- Stiffens the back of a mahogany guitar neck against the steady pull of its strings, 450 N acting 9 mm above the neck's flat face.
- Datum: body edge on the centre line, on that flat face; Y to the nut, Z up.
- The groove will be cut to suit, at most 10 mm wide and leaving at least 4 mm of wood under the flat face.
- The neck's back, with which the strip ends flush, lies at Z -17.5 from Y 54 to 90 and rises to Z -15 at Y 300, then falls to Z -17.3 at Y 331.
- A heel is glued on below Z -25. Its surface meets that level at Y 37, and the strip's end should not show.
- At the other end the head's tongue covers the neck with a sloping face, from Z -5 at Y 293 to Z -14.4 at Y 331, where the neck's back ends.
- Handled constantly.
- 24 a year.

Bending stretches the neck's back most, so that is where stiffer wood helps. I use black rosewood, with its grain along the neck.

The strip is 6.5 mm wide and its inner face lies at Z -5, which leaves 5 mm of neck under the flat face. At Y 90 it is 12.5 mm deep. It is a small part of the neck's width, so it adds to the mahogany's stiffness and doesn't replace it.

It starts at Y 26, 11 mm inside the heel's surface, so the square end is hidden. From there it runs to the head and thins to about 3 mm under the tongue's slope.

I cut it from a thicknessed board with straight sides, which gives a flat face to hold. The back is left 0.2 mm proud and sanded flush with the neck after gluing, since the hand would feel a step.

The model, in FreeCAD:

```python
"""Neck strip."""

from math import pi, radians, sin, cos

import FreeCAD as App
import Part
from FreeCAD import Vector

DEPTH = 94  # of the guitar's body, which the heel spans
PLATE_T = 3
SCALE, NUT_W, JOINT_W, NUT_T = 640, 52, 62, 5
NECK_L, SHAFT_Y, SHAFT_T = SCALE / 2, (90, 300), (17.5, 15)  # the straight shaft's ends, and its thickness there
HEEL_L, HEEL_R, CAP_W, CAP_POINT = 32, 22, 23, 0.22
HEEL_EDGE = [(30.9, 10, 1), (31.5, -14, 1), (32, -8, 1), (19, -8, -25), (15, -8, -60)]  # control points of the curves
CAP = ((CAP_W / 2, -8, PLATE_T - DEPTH), (0, HEEL_L, PLATE_T - DEPTH))
FLARE_EDGE, FLARE_RIDGE = [(26, 325, 1), (24.5, 338, 0), (34, 350, -5)], [(0, 318, -14.8), (0, 328, -16), (0, 350, -21.5)]
PLANK_T = 25
SCARF_T = 12.5
STRIP_W, STRIP_FLOOR, STRIP_FROM = 6.5, 5, 26  # from under the heel to the ledge
HEAD_ANGLE = 14
HEAD_T = 19
HEAD_L = 176.5
CORNER_X = 34.5
CORNER_Y = 21.5
LEDGE_Y = 14.5
LEDGE_BEVEL = 4.5
HEAD = App.Placement(Vector(0, NECK_L + NUT_T, 0), App.Rotation(Vector(1, 0, 0), -HEAD_ANGLE))


def neck_half(y):
    return (JOINT_W + (NUT_W - JOINT_W) * y / NECK_L) / 2


def line(start, end):
    return Part.LineSegment(Vector(*start), Vector(*end)).toShape()


def bezier(*points):
    curve = Part.BezierCurve()
    curve.setPoles([Vector(*p) for p in points])
    return curve.toShape()


def neck_section(edge, ridge, full=0.58, point=0):
    """Half an arch across the neck, from a point of its edge to one of its ridge. `full` squares it, `point` sharpens it."""
    base = Vector(0, edge.y, edge.z)
    across, up = edge - base, ridge - base
    arch = bezier(edge, edge + up * full, base + across * full + up * (1 - point), ridge)
    return Part.Wire([arch, line(ridge, base), line(base, edge)])


def loft(sections):
    return Part.makeLoft(sections, True, False, False, 8)


def half_carving():
    """Heel, shaft and the flare into the head, on one side: arches between an edge and a ridge."""
    low, high = [(Vector(neck_half(y), y, 1), Vector(0, y, -t)) for y, t in zip(SHAFT_Y, SHAFT_T)]
    steps = [k / 24 for k in range(25)]
    heel_edge = Part.Wire([line(low[0], HEEL_EDGE[0]), bezier(*HEEL_EDGE, CAP[0])])
    bend_from = Vector(0, HEEL_L + HEEL_R, -SHAFT_T[0])
    bend_to = Vector(0, HEEL_L, -SHAFT_T[0] - HEEL_R)
    bend_mid = Vector(
        0,
        HEEL_L + HEEL_R - HEEL_R * cos(radians(45)),
        -SHAFT_T[0] - HEEL_R + HEEL_R * sin(radians(45)),
    )
    heel_ridge = Part.Wire(
        [
            line(low[1], bend_from),
            Part.Arc(bend_from, bend_mid, bend_to).toShape(),
            line(bend_to, CAP[1]),
        ]
    )
    flare_edge, flare_ridge = bezier(high[0], *FLARE_EDGE), bezier(high[1], *FLARE_RIDGE)

    # Points evenly spaced along each curve
    count = len(steps)
    heel = loft(
        [
            neck_section(edge, ridge, point=CAP_POINT * sin(t * pi / 2) ** 4)
            for t, edge, ridge in zip(steps, heel_edge.discretize(count), heel_ridge.discretize(count))
        ]
    )
    shaft = loft([neck_section(*low), neck_section(*high)])
    flare = loft(
        [
            neck_section(edge, ridge, full=0.58 + 0.4 * t**3)
            for t, edge, ridge in zip(steps, flare_edge.discretize(count), flare_ridge.discretize(count))
        ]
    )
    return heel.fuse(shaft).fuse(flare)


# What lies before the scarf's face, which is parallel to the head
scarf = Part.makeBox(2 * JOINT_W, HEAD_L, HEAD_T, Vector(-JOINT_W, -HEAD_L / 2, -SCARF_T))
scarf.Placement = HEAD

# The head's wood, which ends in the ledge's arc
left, right = Vector(-CORNER_X, CORNER_Y, 0), Vector(CORNER_X, CORNER_Y, 0)
top_left, top_right = Vector(-CORNER_X, HEAD_L, 0), Vector(CORNER_X, HEAD_L, 0)
outline = Part.Wire(
    [
        Part.Arc(left, Vector(0, LEDGE_Y - LEDGE_BEVEL, 0), right).toShape(),
        line(right, top_right),
        line(top_right, top_left),
        line(top_left, left),
    ]
)
head = Part.Face(outline).extrude(Vector(0, 0, -2 * HEAD_T))
head.Placement = HEAD

half_strip = Part.makeBox(
    STRIP_W, NECK_L, PLANK_T - STRIP_FLOOR, Vector(-STRIP_W / 2, STRIP_FROM, -PLANK_T)
).common(half_carving())

strip = half_strip.fuse(half_strip.mirror(Vector(0, 0, 0), Vector(1, 0, 0))).removeSplitter()

result = strip.cut(scarf).cut(head)
Part.show(result)
```
